- Job: foot of a column that carries a slewing load arm; it passes the overturning moment to a concrete floor.
- Datum: column axis, in mm.
- Column: tube 245 outside, 6 wall, welded on top. Its inside must drain.
- Six gussets, 10 thick, stand round the tube every 60° from 30°, and reach a radius of 297.5.
- Anchors: four M20 on a 600 square, with levelling nuts underneath and 37 washers. The plate hangs on them 30 above the floor, without grout.
- Installers sometimes hit reinforcement and need a second set of four places.
- Load: 15 kN m in any direction, 9 kN down.
- Floor space: 800 x 800.
- Indoors; 40 a year.

With no grout the plate bridges freely between anchors and gussets, so bending sets its thickness. The worst case is a load along a diagonal, where the anchor under it takes 15 / 0.849 + 9 / 4 = 19.9 kN. From that anchor to the line across the nearest gusset tip is 137 mm, and the plate is 415 wide there. At 20 thick that gives just under 100 MPa, comfortable for S355.

The plate is 700 square, which leaves 50 from each anchor to the edges and stays inside the floor space. The corners are rounded to 40.

The second set of holes lies on a 645 circle, at the middles of the sides. Two of them face a gusset's tip, and the weld round it sets the circle's size. On a 635 circle a washer would clear the bare tip by only 1.5; a 5 fillet would reach 3.5 under the washer, which then couldn't lie flat. At 645 a washer clears that weld by 1.5, and 27.5 is left from the holes' centres to the edge. All anchor holes are 22.

A 200 hole in the middle drains the column and leaves 16.5 of plate inside the tube's wall. Everything is one flat contour, so it is laser-cut and needs no machining.

The model, in CadQuery:

```python
"""Base plate."""

import cadquery as cq

CLEAR = {5: 5.5, 6: 6.6, 8: 9, 10: 11, 12: 13, 16: 18, 20: 22}
BASE = 700
BASE_T = 20
ANCHOR_SPAN = 600
SPARE_ANCHOR_SPAN = 645  # its washers clear the welds round the gussets' tips

plate = (
    cq.Workplane("XY")
    .box(BASE, BASE, BASE_T, centered=(True, True, False))
    .edges("|Z")
    .fillet(40)
    .faces(">Z")
    .workplane(origin=(0, 0, BASE_T))
    .rect(ANCHOR_SPAN, ANCHOR_SPAN, forConstruction=True)
    .vertices()
    .hole(CLEAR[20])
    .faces(">Z")
    .workplane(origin=(0, 0, BASE_T))
    .polarArray(SPARE_ANCHOR_SPAN / 2, 0, 360, 4)
    .hole(CLEAR[20])
    .faces(">Z")
    .workplane(origin=(0, 0, BASE_T))
    .hole(200)  # drains the column
)

result = plate
```
